- Floor of the load bed over the drives and switchgear of a small tracked carrier, and lid of that part of its hull.
- Datum: the joint line with the next deck plate, and the vehicle's centre line. Distances run aft.
- The hull's walls stand 654 mm apart. Ledges 25 mm wide run along both; cross supports lie at 0 to 27, 397 to 447 and 724 to 764 mm, where the hull's top ends.
- Blind M5 nuts, welded in, stand 2 mm above these supports: at 12 and 742 mm, on the centre line and 186 mm to each side; at 150, 336, 522 and 708 mm, 312 mm to each side.
- A 3 mm foam gasket lies between.
- Load: 250 kg, possibly all on one span. Rain, mud and boots.
- Every kilogram counts; 200 a year.

The widest span, 370 mm between cross supports, decides the thickness. Taken as a strip 604 mm wide with all 250 kg on it, 4 mm of 5052-H32 sees 2453 x 370 / 8 / 1611 = 70 MPa. At 3 mm it would see 125 MPa and sag 2.4 times as much, and a sagging lid works its gasket loose. Steel of 4 mm would weigh 15 kg, where this weighs 5.2 kg.

I leave the plate flat, as the supports already stiffen it. It is cut by laser, with no folding, and powder coated.

It measures 759 x 644 mm, which leaves 5 mm to each wall and 1 mm to the joint line. The 14 screws pull it down on to the nuts, so the gasket is always squeezed from 3 to 2 mm, however hard they are tightened. The holes are 6 mm for M5, since welded nuts wander a little.

The part in CadQuery (millimetres):

```python
"""Rear deck. x runs aft and the joint line lies at x = 13; y = 0 is the vehicle's centre line, and the plate's underside is z = 0."""

import math
import cadquery as cq

LEFT, RIGHT = -1, 1
SIDES = (LEFT, RIGHT)


def tan(angle):
    return math.tan(math.radians(angle))


CLEAR = {3: 3.4, 4: 4.5, 5: 5.5, 6: 6.6, 8: 9, 10: 11}  # clearance holes; a hole at the thread's size is tapped
HULL_TOP = 480
MID_X = 70
NOSE_X = -665
BROW_Z = 440
BEVEL = 55
BEVEL_TOP_X = NOSE_X + (HULL_TOP - BROW_Z) / tan(BEVEL)
BULKHEADS = [(-475, 1), (40, -1), (460, -1)]
DECK_T, DECK_HALF, DECK_END = 4, 322, BEVEL_TOP_X + 4
SEAM, SEAM_NUTS, DECK_PITCH, DECK_SCREW_Y = 27, (15, 39), 186, 312  # SEAM and its nuts: from a bulkhead's web
DECK_SEAMS = [x + way * SEAM for x, way in BULKHEADS[:2]]
DECK_ROW, LAND_NUT_X = [k * DECK_PITCH for k in (-1, 0, 1)], BEVEL_TOP_X + 22
LEDGE_NUTS = [(k - 3.5) * DECK_PITCH for k in range(8)]
DECK_SCREWS = [*[(MID_X + x, side * DECK_SCREW_Y) for x in LEDGE_NUTS for side in SIDES],
               *[(x, y) for x in (LAND_NUT_X, 2 * MID_X - LAND_NUT_X) for y in DECK_ROW],
               *[(x + way * nut, y) for x, way in BULKHEADS[:2] for nut in SEAM_NUTS for y in DECK_ROW]]

start = DECK_SEAMS[1] + 1
end = 2 * MID_X - DECK_END

result = (
    cq.Workplane("XY")
    .moveTo((start + end) / 2, 0)
    .rect(end - start, 2 * DECK_HALF)
    .extrude(DECK_T)
    .edges("|Z")
    .fillet(3)
    .faces(">Z")
    .workplane(origin=(0, 0, 0))
    .pushPoints([(x, y) for x, y in DECK_SCREWS if start < x < end])
    .hole(CLEAR[5] + 0.5)
)
```
